In an eyelash curler, a lever pushes a sliding jaw up two posts. This part joins them.

Positions are with the jaws shut, from a datum midway between the posts and level with the jaw's underside at them: x away from the eyelid, y across, z up the posts.

- Lower end: a 2.5 mm hole through a lever blade 1.8 mm thick, centred at x = 9.3, y = 0, z = -23.8 mm. The lever turns about 38° on this joint, which needs free play. The hole is closed, so the part has to be threaded through it.
- Upper end: fixed rigidly to the jaw's underside at x = 6.3, y = ±8.4, z = 1.8 mm. The underside there is a flat about 2.2 mm wide, sloping up at 22° away from the eyelid. The jaw is 0.5 mm stainless steel, and its inside must stay smooth.
- Force: 44 N upward when squeezed, and a light pull to open.
- Yearly need: 500,000.

One point below and two above call for a wishbone, and a single 1.5 mm wire makes it without a joint. I use cold-drawn 304, since the legs bend as well as push. Directly they carry little: 22 N each on 1.77 mm² is 12 MPa. With bending I estimate about 135 MPa, to be tested.

Both ends are headed to 2.1 mm while the wire is straight, and then it is bent. The heads just fit the 2.2 mm flat under the jaw and still pass the 2.5 mm hole. They are welded there, so nothing breaks through into the jaw. The last 1.1 mm of each leg stands square to the sloping floor, so that each head lies flat on it.

At the bottom the legs start 3.6 mm apart on centres. That leaves 2.1 mm between them for the 1.8 mm blade. The wire has 1 mm of play in the hole. Seen from the side, the legs have a shallow knee.

The part in CadQuery (millimetres):

```python
"""Link. A wishbone; its headed ends pass through the lever's hole and butt on the jaw's floor."""

from math import cos, radians, tan
import cadquery as cq

WIRE = 2.2
SHANK = cq.Location((-1.3, 0, 10.8), (0, 1, 0), 2.2)  # the frame's shank, from the start of its loop
HEAD = cq.Location((11, 0, 89), (0, 1, 0), 30)
JAW_R = 17.5  # centre line of pad and plate, round the eyeball
POST_ANGLE = 60  # sets the posts 33 apart
PLATE_T = 0.8
WELD_SINK = 0.04  # the plate sinks onto the round posts as it is welded
POST_CIRCLE = JAW_R + (PLATE_T + WIRE) / 2 - WELD_SINK
EYEBALL = cq.Location((-POST_CIRCLE * cos(radians(POST_ANGLE)), 0, 0))
ARCH_START = 1.8
ARCH_ANGLE = 22
BRACKET = SHANK * cq.Location((0, 0, 48))
REACH = 15.5
PIVOT = cq.Location((BRACKET * cq.Location((REACH, 0, 0))).toTuple()[0])
BLADE_R, BLADE_SLOPE = 21, 46.5
LINK_AT = -29
LINK_HOLE = 2.5
LINK_WIRE, LINK_KNEE, LINK_KNEE_R = 1.5, (5.9, -12.3), 8
NECK, NECK_R = 1.5, 1.5  # each leg turns square to the jaw's floor
LINK_ANGLE, FOOT_Y, FOOT_R = 28, 1.8, 1.5  # spread of the wishbone at the jaw and at the lever
FOOT_DROP = (LINK_HOLE - LINK_WIRE) / 2 - 0.05  # squeezed, the link bears on the bottom of the lever's hole
COLLAR_D, COLLAR_H = 2.1, 1  # each end is headed before the wire is bent
COLLAR_OUT = 0.4  # from the jaw's centre line to the middle of its flat underside


def at(place, *point):
    return cq.Vector(*(place * cq.Location(point)).toTuple()[0])


def doubled(corners):
    """A strand's corners, and back again along its twin."""
    return corners + [(cq.Vector(p.x, -p.y, p.z), r) for p, r in reversed(corners)]


def on_blade(angle):
    """A place on the blade's centre line, with x along it."""
    return (
        cq.Location((0, 0, 0), (0, 1, 0), BLADE_SLOPE)
        * cq.Location((0, 0, -BLADE_R), (0, 1, 0), angle)
        * cq.Location((0, 0, BLADE_R))
    )


def rise(x):
    return (x - ARCH_START) * tan(radians(ARCH_ANGLE))


COLLAR_X, COLLAR_Y, _ = at(
    EYEBALL * cq.Location((0, 0, 0), (0, 0, 1), LINK_ANGLE), JAW_R + COLLAR_OUT, 0, 0
).toTuple()
COLLAR = cq.Location((COLLAR_X, COLLAR_Y, rise(COLLAR_X)), (0, 1, 0), -ARCH_ANGLE)  # under the jaw's floor
FOOT = at(HEAD.inverse * PIVOT * on_blade(LINK_AT), 0, 0, 0) - cq.Vector(0, 0, FOOT_DROP)
LINK_PATH = doubled([
    (at(COLLAR, 0, 0, 0), 0),
    (at(COLLAR, 0, 0, -NECK), NECK_R),
    (cq.Vector(LINK_KNEE[0], (COLLAR_Y + FOOT_Y) / 2, LINK_KNEE[1]), LINK_KNEE_R),
    (FOOT + cq.Vector(0, FOOT_Y, 0), FOOT_R),
])  # a V from the front, with a shallow knee from the side


def bent_wire(corners, d):
    points = [p for p, _ in corners]
    edges, start = [], points[0]
    for before, (p, r), after in zip(points, corners[1:-1], points[2:]):
        u, v = (p - before).normalized(), (after - p).normalized()
        setback = r * tan(u.getAngle(v) / 2)
        bend, end = p - u * setback, p + v * setback
        edges += [cq.Edge.makeLine(start, bend), cq.Edge.makeTangentArc(bend, u, end)]
        start = end
    edges.append(cq.Edge.makeLine(start, points[-1]))
    path = cq.Wire.assembleEdges(edges)
    profile = cq.Plane(origin=points[0], normal=points[1] - points[0])
    return cq.Workplane(profile).circle(d / 2).sweep(path)


collar = cq.Workplane(cq.Plane(COLLAR)).circle(COLLAR_D / 2).extrude(-COLLAR_H)

result = bent_wire(LINK_PATH, LINK_WIRE).union(collar).union(collar.mirror("XZ"))
```
